- A lid for the long housing behind a toy's dart drum. It also has to keep a thumb latch and its spring in place.
- Datum: the launcher's underside (z = 0) and barrel line (y = 0), with x rearward.
- Housing rim: z = 32, from x = 55.2 to 106.8, 14.6 mm wide. Screw pillars stand at x = 63 and 79, y = 9.5 and -9.5. They take 2.3 mm tapping screws with 4.4 mm heads.
- The latch's top is at z = 34.1. Its tab, 5 mm wide, stands at x = 58 to 61 and rises to z = 42. A thumb draws it 6 mm rearward.
- The latch's nose, 10.8 mm wide, passes out at the front up to z = 33.3.
- The spring, 5 mm across, lies along z = 31 from x = 64 to 78.
- The drum slides back to x = 54.8 when it is taken off.
- Loads are a thumb's push and falls. 100,000 a year.

The lid is an ABS shell with walls of about 1.5 mm, 7 mm high, drafted to open straight off a two-plate mould. It starts at x = 55.2, just behind the place to which the drum slides.

The tab needs a slot of its own length plus its 6 mm of travel. With 0.35 mm all round that makes 9.7 x 5.7 mm. A collar round the slot reaches down to z = 34.2, 0.1 mm above the latch, so the latch cannot tip when the thumb pushes on top of its tab.

Behind the collar a thin rib ends at the same height. It passes over the spring with 0.7 mm of room and stops it from jumping out.

A low opening in the front wall lets the nose through, up to z = 33.5.

Four ears 1.5 mm thick lie on the pillars and take the screws outside the housing, where they leave its inside free. Three shallow chevrons mark the rear of the roof.

CAD program (FreeCAD, mm):

```python
"""Housing cap."""

import math

import FreeCAD as App
import Part
from FreeCAD import Vector

WALL, DRAFT, LEAST_DRAFT = 1.5, 1, 0.6
CLEAR = 2.6
TAIL_END = 107
TAIL_W = 7.5
HOUSING_TOP = 32
CAP_TOP = 39
CAP_SCREWS = [(x, y) for x in (63, 79) for y in (9.5, -9.5)]
LATCH_TRAVEL = 6
LATCH_Z = 31
LATCH_NOSE = 5.4
LATCH_TAB = (58, 61)
LATCH_TAB_W = 5


def rim(box, inset=0, z=0):
    """The closed outline of a box (x0, y0, x1, y1, corner radius), moved in by inset."""
    x0, y0, x1, y1, r = box
    x0, y0, x1, y1 = x0 + inset, y0 + inset, x1 - inset, y1 - inset
    if not r:
        return Part.makePolygon([Vector(x0, y0, z), Vector(x1, y0, z), Vector(x1, y1, z), Vector(x0, y1, z), Vector(x0, y0, z)])
    r = max(r - inset, 0.2)
    turns = []
    for x, y, start in [(x0 + r, y0 + r, 180), (x1 - r, y0 + r, 270), (x1 - r, y1 - r, 0), (x0 + r, y1 - r, 90)]:
        angles = [math.radians(start + step) for step in (0, 45, 90)]
        turns.append([Vector(x + r * math.cos(a), y + r * math.sin(a), z) for a in angles])
    edges = []
    for turn, following in zip(turns, turns[1:] + turns[:1]):
        edges.append(Part.Arc(*turn).toShape())
        edges.append(Part.LineSegment(turn[-1], following[0]).toShape())
    return Part.Wire(edges)


def lofted(outlines):
    """A loft whose flat sides are true planes."""
    faces = Part.makeLoft(outlines, True, True).Faces
    shell = Part.makeCompound([Part.Face(face.OuterWire) if face.Surface.isPlanar(1e-5) else face for face in faces])
    shell.sewShape()
    return Part.makeSolid(shell)


def drafted(box, z0, z1, draft=DRAFT, inset=0, bevel=0):
    """The outline at z0, drawn to z1 with draft; bevel breaks the far edge."""
    edge = z1 - math.copysign(bevel, z1 - z0)
    far = inset + abs(edge - z0) * math.tan(math.radians(draft))
    outlines = [rim(box, inset, z0), rim(box, far, edge)]
    if bevel:
        outlines.append(rim(box, far + bevel, z1))
    return lofted(outlines)


def rounds(d, z0, z1, at):
    """Cylinders of diameter d from z0 to z1 at each place."""
    return [Part.makeCylinder(d / 2, z1 - z0, Vector(x, y, z0)) for x, y in at]


tail = (55, -TAIL_W, TAIL_END, TAIL_W, 1.5)
cap = drafted(tail, HOUSING_TOP, CAP_TOP, inset=0.2, bevel=1.2)
cap = cap.fuse(rounds(5.6, HOUSING_TOP, HOUSING_TOP + WALL, CAP_SCREWS)).removeSplitter()
cap = cap.cut(drafted(tail, HOUSING_TOP, CAP_TOP - WALL, inset=WALL + 0.1))
cap = cap.cut(Part.makeBox(6, 2 * (LATCH_NOSE + 0.2), LATCH_Z + 2.5 - HOUSING_TOP, Vector(52, -LATCH_NOSE - 0.2, HOUSING_TOP)))

slot = (LATCH_TAB[0], -LATCH_TAB_W / 2, LATCH_TAB[1] + LATCH_TRAVEL, LATCH_TAB_W / 2, 0)
# this collar and rib keep latch and spring down
collar = drafted(slot, CAP_TOP - 1, LATCH_Z + 3.2, inset=-1.7)
rib = drafted((LATCH_TAB[1] + LATCH_TRAVEL + 1, -0.7, 80, 0.7, 0), CAP_TOP - 1, LATCH_Z + 3.2)
cap = cap.fuse(collar).fuse(rib).removeSplitter()
cap = cap.cut(drafted(slot, CAP_TOP, LATCH_Z + 3.2, LEAST_DRAFT, inset=-0.35))
cap = cap.cut(rounds(CLEAR, HOUSING_TOP, HOUSING_TOP + WALL, CAP_SCREWS))

for x in (90, 94, 98):
    corners = [(x - 1.5, 0), (x + 1, 4), (x + 2.5, 4), (x, 0), (x + 2.5, -4), (x + 1, -4), (x - 1.5, 0)]
    arrow = Part.Face(Part.makePolygon([Vector(px, py, CAP_TOP - 0.3) for px, py in corners]))
    cap = cap.cut(arrow.extrude(Vector(0, 0, 0.3)))

result = cap.removeSplitter()
Part.show(result)
```
